A sensor pod must look squarely sideways from a pool robot's flank, which leans and curves; this part carries the pod and blends it into the shell. Datum is the centre of the pod's back, x rearward, y up, z outward. The pod is 64 × 27 × 17 mm with rounded ends, has 2.9 mm screw bosses at y ±9, a lead with a 14.5 mm plug at x −18, and a gate mark on one end that needs room 4 mm wide and 0.65 mm deep. The shell's surface lies near z 4, leans in 5 degrees upward, falls away by about 8 mm at x −46, and has a ledge rising from z 5 at y −15 to z 18 at y −23. Its opening is 69.2 × 32.2 mm. Sun and pool water act on it.

No flat rim would close on a surface that leans, curves and has a ledge. I therefore let a hollow bulge run down to the shell and trim its edge to the shell's own surface, where it is glued. ASA suits the sun, and moulding makes the trimmed edge at no extra cost per piece.

The bulge is 75 × 38 mm at its top, z 14, and widens toward the shell. Its foot is shifted 6 mm forward, which gives a longer slope where the flank falls away. Walls are 2 mm.

Inside stands a cup that passes through the shell's opening and holds the pod square, 3 mm proud. Its floor has two screw holes and a 15.2 mm hole for the lead's plug; grooves at the ends clear the gate mark.

The part in FreeCAD (millimetres):

```python
"""Pod fairing."""

import math
import FreeCAD as App
import Part
from FreeCAD import Vector

WALL = 2.5
DRAFT = 0.6
SMALL = 2.9
CORNER = WALL / 2
CLEAR = 0.4
SKIRT = [(0, 188, 171, 41, 20, 11), (60, 188, 171, 41, 20, 11), (125, 186, 171, 41, 20, 11), (165, 175, 171, 41, 20, 11),
         (179, 140, 171, 41, 16, 11), (179, 105, 171, 41, 15, 11), (179, 85, 171, 41, 15, 11), (179, 75, 171, 41, 15, 11),
         (179, 68, 171, 24, 15, 11), (179, 61, 171, 7, 15, 10), (179, 50, 171, 6, 15, 10), (179, 0, 171, 6, 15, 10),
         (179, -70, 171, 6, 15, 10), (179, -110, 171, 6, 15, 10), (177, -140, 170, 7, 17, 11), (171, -162, 160, 9, 20, 13),
         (161, -179, 147, 11, 22, 14), (145, -192, 133, 12, 22, 14), (119, -200, 123, 11, 22, 13), (85, -203, 122, 11, 22, 12),
         (40, -203, 122, 11, 22, 12), (0, -203, 122, 11, 22, 12)]
SKIRT_LEAN, SKIRT_FOOT = 4, 100
BODY = [(116, 177, -190, 181), (150, 175, -189, 179), (185, 172, -187, 177), (212, 167, -185, 173), (232, 160, -180, 168), (246, 151, -171, 160), (258, 135, -152, 145)]
FLANK_X, FLANK_Z, FLANK_LEAN = 167, 178, 5
FLANK = [(0, 230), (0, 200), (0, 0), (0, -60), (0, -105), (1, -130), (6, -156), (22, -179), (52, -202), (110, -215)]
RIM_Z = 261
LID_Z = 224
TWIN_L = 64
POD_W = 27
POD_H = 17
POD_WALL = 2
POD_LEAD = 0.9  # the chamfer that leads a pod into its cup, and clears the cup's corner
POD_GROOVE = (4, 0.65)  # a groove in each end of a cup takes the vestige of the pod's gate: width, and room
EYE_X = 18
TWIN_SCREWS = [(0, 9), (0, -9)]
FLANK_POD = (161, -110, 200)
BULGE_Z = (-15, POD_H - 3)
PLUG_BODY = 14.5


def tan(degrees):
    return math.tan(math.radians(degrees))


def outline(w, h, r, z=0):
    x, y = w / 2, h / 2
    if not r:
        return Part.makePolygon([Vector(x, -y, z), Vector(x, y, z), Vector(-x, y, z), Vector(-x, -y, z), Vector(x, -y, z)])
    up = Vector(0, 0, 1)
    a, b = x - r, y - r
    return Part.Wire([
        Part.makeLine(Vector(x, -b, z), Vector(x, b, z)),
        Part.makeCircle(r, Vector(a, b, z), up, 0, 90),
        Part.makeLine(Vector(a, y, z), Vector(-a, y, z)),
        Part.makeCircle(r, Vector(-a, b, z), up, 90, 180),
        Part.makeLine(Vector(-x, b, z), Vector(-x, -b, z)),
        Part.makeCircle(r, Vector(-a, -b, z), up, 180, 270),
        Part.makeLine(Vector(-a, -y, z), Vector(a, -y, z)),
        Part.makeCircle(r, Vector(a, -b, z), up, 270, 360),
    ])


def grown(size, by):
    w, h, r = size
    return w + 2 * by, h + 2 * by, r + by if r else 0


def block(size, z0, z1, draft=DRAFT):
    """A body of (width, length, corner radius) at z0 that narrows toward z1."""
    return Part.makeLoft([outline(*size, z0), outline(*grown(size, -abs(z1 - z0) * tan(draft)), z1)], True, True)


def hole(d, z0, z1, x=0, y=0):
    return Part.makeCylinder(d / 2, z1 - z0, Vector(x, y, z0))


def eased(solid, radius, z):
    """The solid with the rim of its flat face at z rounded."""
    return solid.makeFillet(radius, [e for e in solid.Edges if abs(e.CenterOfMass.z - z) < 1e-4])


def ring(half):
    """A closed smooth outline, symmetric about x = 0, from the control points of its half at +x."""
    points = half + [Vector(-p.x, p.y, p.z) for p in half[-2::-1]]
    spans = len(points) - 3
    curve = Part.BSplineCurve()
    curve.buildFromPolesMultsKnots(points, [4] + [1] * (spans - 1) + [4], list(range(spans + 1)), False, 3)
    return Part.Wire([curve.toShape()])


def along(half, k):
    """The direction of a half outline at its k-th control point."""
    if k in (0, len(half) - 1):
        return Vector(-1 if k else 1, 0, 0)
    return ((half[k + 1] - half[k]).normalize() + (half[k] - half[k - 1]).normalize()).normalize()


def lofted(rows, ruled=False):
    return Part.makeLoft([ring(row) for row in rows], True, ruled, False, 8)


def plan(z, w, front, rear):
    points = [(0, rear), (0.3 * w, rear), (w - 55, rear - 2), (w - 12, rear - 13), (w, rear - 52), (w, 0), (w, front + 70),
              (w - 7, front + 28), (w - 35, front + 5), (w - 78, front + 1), (0.2 * w, front), (0, front)]
    return [Vector(x, y, z) for x, y in points]


def flank_row(z):
    w = FLANK_X - (z - FLANK_Z) * tan(FLANK_LEAN)
    return [Vector(x, y, z) for x, y in [(0, FLANK[0][1]), (w / 2, FLANK[0][1]), *[(w - inset, y) for inset, y in FLANK], (0, FLANK[-1][1])]]


def skirt_row(place):
    """The skirt's edge, moved: place gives (inset, z) from (z, band, ledge, rise)."""
    edge = [Vector(x, y, 0) for x, y, *_ in SKIRT]
    moves = [place(*row[2:]) for row in SKIRT]
    return [edge[k] + along(edge, k).cross(Vector(0, 0, inset)) + Vector(0, 0, z) for k, (inset, z) in enumerate(moves)]


def body():
    return lofted([plan(*row) for row in BODY])


def skirt():
    lean = tan(SKIRT_LEAN)
    rows = [skirt_row(lambda z, b, w, r: ((SKIRT_FOOT - z) * lean, SKIRT_FOOT)), skirt_row(lambda z, b, w, r: (b * lean, z + b)),
            skirt_row(lambda z, b, w, r: (b * lean + w, z + b + r)), skirt_row(lambda *_: (42, LID_Z - 0.5))]
    return lofted(rows, ruled=True)


def crown():
    """The white body without its skirt, and without the cut of its deck."""
    return body().common(lofted([flank_row(SKIRT_FOOT), flank_row(RIM_Z)], ruled=True))


def blended_skin():
    """The white body round the flank pod, with the corner between ledge and flank rounded."""
    x0, x1, y0, y1, z0, z1 = 120, 200, -165, -60, 150, 240
    near = Part.makeBox(x1 - x0, y1 - y0, z1 - z0, Vector(x0, y0, z0))
    skin = crown().fuse(skirt()).common(near)
    corner = []
    for edge in skin.Edges:
        c = edge.CenterOfMass
        if c.x < 168 and y0 + 0.01 < c.y < y1 - 0.01 and 172 < c.z < 190:
            corner.append(edge)
    return skin.makeFillet(CORNER, corner)


# x runs along the flank, y up, and z out of it
FLANK_POD_AT = App.Placement(Vector(*FLANK_POD), App.Rotation(Vector(1, 1, 1), 120))


def stadium(length, by=0):
    return grown((length, POD_W, POD_W / 2 - 0.5), by)


def pod_cup(solid, length, screws, lead, top):
    """Adds the cup that a pod is screwed into, with a hole that passes the plug of its lead."""
    cup = eased(block(stadium(length, POD_WALL + 0.1), -POD_WALL, top, -1), 1.5 * POD_WALL, -POD_WALL)
    solid = solid.fuse(cup).removeSplitter()
    solid = solid.cut(eased(block(stadium(length, 0.15), 0, top + 1, -1), POD_WALL / 2, 0))
    for x, y in screws:
        solid = solid.cut(hole(SMALL + CLEAR, -POD_WALL, 0, x, y))
    solid = solid.cut(block((length + 2 * POD_GROOVE[1], POD_GROOVE[0], 0), POD_LEAD / 2, top + 1, -DRAFT))
    return solid.cut(hole(PLUG_BODY + 0.7, -POD_WALL, 0, lead))


def bulge(depth=0):
    """The white bulge round the forward pod on the left flank."""
    foot, top = BULGE_Z
    low = outline(*stadium(TWIN_L + 15, 8 - depth), foot).translated(Vector(-6, 0, 0))
    return Part.makeLoft([low, outline(*stadium(TWIN_L, 5.7 - depth), top - depth)], True, True)


fairing = bulge().cut(bulge(POD_WALL))
fairing = fairing.cut(blended_skin().transformed(FLANK_POD_AT.inverse().toMatrix()))
fairing = pod_cup(fairing, TWIN_L, TWIN_SCREWS, -EYE_X, BULGE_Z[1])

result = fairing.removeSplitter()
Part.show(result)
```
